Seven infrared lamps on a round board, 15 mm across, light the view of an underwater camera. Your part carries that board and a glass 13 mm across and 1.5 mm thick, and plugs the lamp's bore in the housing. Depth is 28 m in lakes, 0.28 MPa.

Datum: the housing's front face and the lamp's axis; z inward, y up. The housing has a recess 2 mm deep. Its outline is a 10 mm radius round the axis, with flanks that widen to ±13.5 mm at y = −26, cut off by a 19 mm radius round the point y = −32. Behind it comes a 17.6 mm bore to z = 8.2 for an O-ring 15 x 1.5, then a 15.4 mm bore. Two 1.6 mm screws with 3 mm heads enter the housing at (±9.2, −10.4).

The board's front must lie at z = 9.5, and its light should spread freely. Annual quantity 4,000.

The water pushes on the sealed bore with 0.28 x π x 8.8² = 68 N. A 2 mm plate that fills the recess, with 0.1 mm of gap, takes this on the recess's floor. The screws only keep the part in, and they stand outside the seal, so their holes cannot leak. Polycarbonate takes the knocks, and the shape moulds straight from front to back.

Behind the plate a 17.4 mm spigot reaches to z = 6 and backs the O-ring. The ring sits on a 15.2 mm seat and is squeezed to 1.2 mm, a fifth. The end starts at 14.4 mm, under the ring's 15 mm bore, with rounded edges, so that the ring slides on without a cut.

The glass is bonded in from the front, onto a step at z = 6, and the water presses it there with 37 N. In front of it the opening flares by 19° a side to let the light spread. The board is bonded to the rear end.

The part in FreeCAD (millimetres):

```python
"""Lamp insert. The water presses its plate onto a ledge. An O-ring seals its spigot, and its screws stay outside the seal.
Here y counts from a point 32 mm below the lamp's axis, so that axis lies at y = 32; x and z are the brief's."""

import math
import FreeCAD as App
import Part
from FreeCAD import Vector

DRAFT = 0.7
SMALL_CLEAR = 1.8
POD_R = 19
HUMP_Y = 32
HUMP = [(0, HUMP_Y, 11.5, 15), (9, 31.9, 11.3, 14.8), (18, 30.9, 11, 14.5), (27, 27, 10.6, 14.1), (35, 21.6, 10, 13.5), (43, 15.8, 9.2, 12.6)]  # z, the crown's centre and radius, half width at the foot
INSERT_SCREWS = [(-9.2, 21.6), (9.2, 21.6)]
IR_GLASS_Z = 4.5
IR_BOARD_Z = 9.5
INSERT_PLATE, LAMP_GLAND, LAMP_BORE, GLAND_Z = 2, 17.6, 15.4, (6, 8.2)  # for a 15 x 1.5 O-ring
INSERT_LEAD_IN, INSERT_BLEND = (0.4, 1.1), 0.3  # rise and run; the radius on its edges


def slope(degrees):
    return math.tan(math.radians(degrees))


def post(x, y, d, z0, z1, draft=0.0):
    """A round boss or hole at x, y: d across at z0, narrowing by the draft toward z1."""
    height = z1 - z0
    base = Vector(x, y, z0)
    if draft:
        return Part.makeCone(d / 2, d / 2 - height * slope(draft), height, base)
    return Part.makeCylinder(d / 2, height, base)


def hump(inset, rows):
    wires = []
    for z, y, r, half in rows:
        r, half, foot = r - inset, half - inset, 6
        lean = math.atan2(half - r, y - foot)
        shoulder = Vector(r * math.cos(lean), y + r * math.sin(lean), z)
        corners = [Vector(-shoulder.x, shoulder.y, z), Vector(-half, foot, z), Vector(half, foot, z), shoulder]
        crown = Part.Arc(shoulder, Vector(0, y + r, z), corners[0]).toShape()
        sides = [Part.LineSegment(a, b).toShape() for a, b in zip(corners, corners[1:])]
        wires.append(Part.Wire([crown] + sides))
    return Part.makeLoft(wires, True)


def insert_plate(play):
    """The lamp insert's plate, that much smaller than its seat."""
    z, y, r, half = HUMP[0]
    plate = hump(1.5 + play, [(z, y, r, half), (INSERT_PLATE, y - 0.05, r - 0.07, half - 0.07)])
    return plate.cut(post(0, 0, 2 * (POD_R + play), 0, INSERT_PLATE))


(rise, run), root = INSERT_LEAD_IN, LAMP_BORE / 2 - 0.09
knee_z = IR_BOARD_Z - run
knee = root - (knee_z - GLAND_Z[0]) * slope(0.55)

# the O-ring slides on over its lead-in
seat = Part.makeCone(root, knee, knee_z - GLAND_Z[0], Vector(0, HUMP_Y, GLAND_Z[0]))
seat = seat.fuse(Part.makeCone(knee, knee - rise, run, Vector(0, HUMP_Y, knee_z))).removeSplitter()
rims = [e for e in seat.Edges if isinstance(e.Curve, Part.Circle) and e.CenterOfMass.z > GLAND_Z[1]]
seat = seat.makeFillet(INSERT_BLEND, rims)

gland = post(0, HUMP_Y, LAMP_GLAND - 0.2, INSERT_PLATE, GLAND_Z[0], 0.55)
lamp_insert = insert_plate(0.1).fuse(gland).fuse(seat).removeSplitter()

lamp_insert = lamp_insert.cut(post(0, HUMP_Y, 16.2, 0, IR_GLASS_Z, 19))
lamp_insert = lamp_insert.cut(post(0, HUMP_Y, 13.1, 0, IR_GLASS_Z + 1.5))  # the water presses the glass onto this step
lamp_insert = lamp_insert.cut(post(0, HUMP_Y, 11.6, IR_GLASS_Z + 1.5, IR_BOARD_Z, -DRAFT))
for x, y in INSERT_SCREWS:
    lamp_insert = lamp_insert.cut(post(x, y, SMALL_CLEAR, 0, INSERT_PLATE))
    lamp_insert = lamp_insert.cut(post(x, y, 3.2, 0, 1))

result = lamp_insert
Part.show(result)
```
